Design the removable cover for a mower's V-belt. A fixed case already closes the roof and both ends. Side and bottom are open.

X runs from rotor axis to motor axis, Z square to it and upward. Y is measured outward from the mower's side plate.
- Case: ends' outer faces at x −56 and 240, roof top at z 55, outer edge at y 33.
- Case feet: undersides at z −44, reaching to x −82 and 266. M6 threads at x −71 and 255, y 20.
- A skid stands on the side plate to y 6. Under the cover it reaches no higher than z −46, and it ends at x 133. The cover must pass it on the way down.
- The rotor's bearing flange, 100 mm across, also stands on the side plate to y 6.
- The pulleys are 67 mm across and start at y 10.
- Pulleys and their screws reach y 31.
- The robot's hull wall stands at y 41 and must not be touched.
- The cover comes off downward with the mower in place.
- Stones, wet clippings, fingers to keep out. 3 a year.

Two sides are open, so one sheet with one fold closes both. I use 2 mm S235, laser-cut, folded and powder-coated. Steel stands up to stones in a thin section, and only 8 mm lies between case and hull wall.

The upright face lies at y 35 to 37. That leaves 2 mm to the case's edge, too little for a finger, and 4 mm to the hull. The pulley screws clear it by 4 mm.

At the bearing flange and under the case's feet the bottom starts at y 6.5, half a millimetre outside the flange and the skid. It is 348 mm long, as far as the feet reach. Above the feet the face tapers in to the case's ends, since there is nothing to cover beyond them.

A straight inner edge at y 6.5 would leave a slot of 6.5 mm to the side plate on both sides of the bearing flange. Small stones would get in, and so would a fingertip: ISO 13857 asks for 20 mm between such a slot and moving parts, and the pulleys run 13 mm away. So the edge has tongues toward the side plate, from x −59 to −25 and from x 25 to 243. As far as x 136 they stop at y 3.5, since they must still get past the skid. From there on no skid lies below, and they reach y 1. The bolt holes have half a millimetre of play, so the slot is 4 mm at most, and for that the standard asks only 2 mm. Finer grit still gets in. Beside the bearing flange the tongues leave a gap of little more than 1 mm.

Two 7 mm holes take M6 bolts from below. With those out, the guard has no hook to hold it. It is drawn 3 mm outward, which brings the tongues half a millimetre clear of the skid and leaves 1 mm to the hull, and then drops straight down. The foremost tongue passes 3 mm ahead of the skid's end.

The model, in OpenSCAD:

```openscad
// Belt guard. It closes the case's side and bottom. With its two screws out it is drawn 3 outward, drops past the skid, and slides out forward under the robot's front end.
//
// Y is measured from the robot's middle plane here, so the side plate's outer face lies at y 126.

$fn = 96;
eps = 0.01;

HULL_IN = 167;
HEAD_HALF = 120;
HEAD_T = 6;
HEAD_OUT = HEAD_HALF + HEAD_T;
CASE_XS = [-53, 237];  // inside the belt case, along and across the belt
CASE_ZS = [-44, 52];
CASE_W = 33;
CASE_T = 3;
CASE_FOOT = 26;
BELT_GUARD_T = 2;
CASE_SCREWS = [
    [CASE_XS[0] - CASE_T - 15, HEAD_OUT + 20],
    [CASE_XS[1] + CASE_T + 15, HEAD_OUT + 20]
];
// start, end, and the slot left to the side plate; the bearing flange lies between the first two
TONGUES = [
    [CASE_XS[0] - 2 * CASE_T, -25, 3.5],
    [25, 136, 3.5],
    [136, CASE_XS[1] + 2 * CASE_T, 1]
];

reach = CASE_T + CASE_FOOT;
rear = CASE_XS[0];
front = CASE_XS[1];
low = CASE_ZS[0];
top = CASE_ZS[1];
face = HEAD_OUT + CASE_W + BELT_GUARD_T;  // inner face of the upright sheet

function arc(centre, r, from, to, steps = 24) =
    [for (i = [0:steps])
        let (a = from + (to - from) * i / steps)
        centre + r * [cos(a), sin(a)]];

// The section of the bent sheet, y across and z up.
module folded(thickness, radius) {
    edge = HEAD_OUT + HEAD_T + 0.5;
    end = top + CASE_T + eps;
    centre = [face - radius, low + radius];
    polygon(concat(
        [[edge, low]],
        arc(centre, radius, -90, 0),
        [[face, end], [face + thickness, end]],
        arc(centre, radius + thickness, 0, -90),
        [[edge, low - thickness]]
    ));
}

// The guard's outline seen from the side, x along and z up.
module outline() {
    offset(r = 3) offset(delta = -3)
        polygon([
            [rear - reach, low - 10],
            [front + reach, low - 10],
            [front + reach, low + 10],
            [front + CASE_T, top + CASE_T],
            [rear - CASE_T, top + CASE_T],
            [rear - reach, low + 10]
        ]);
}

module guard() {
    difference() {
        union() {
            intersection() {
                translate([rear - reach - eps, 0, 0])
                    rotate([90, 0, 90])
                        linear_extrude(front - rear + 2 * reach + 2 * eps)
                            folded(BELT_GUARD_T, BELT_GUARD_T);
                translate([0, HULL_IN, 0])
                    rotate([90, 0, 0])
                        linear_extrude(HULL_IN - HEAD_OUT)
                            outline();
            }
            // they keep fingertips from the pulleys
            for (t = TONGUES)
                translate([t[0], HEAD_OUT + t[2], low - BELT_GUARD_T])
                    cube([t[1] - t[0], HEAD_T + 1 - t[2], BELT_GUARD_T]);
        }
        for (p = CASE_SCREWS)
            translate([p[0], p[1], low - BELT_GUARD_T - eps])
                cylinder(d = 7, h = BELT_GUARD_T + 2 * eps);
    }
}

guard();
```
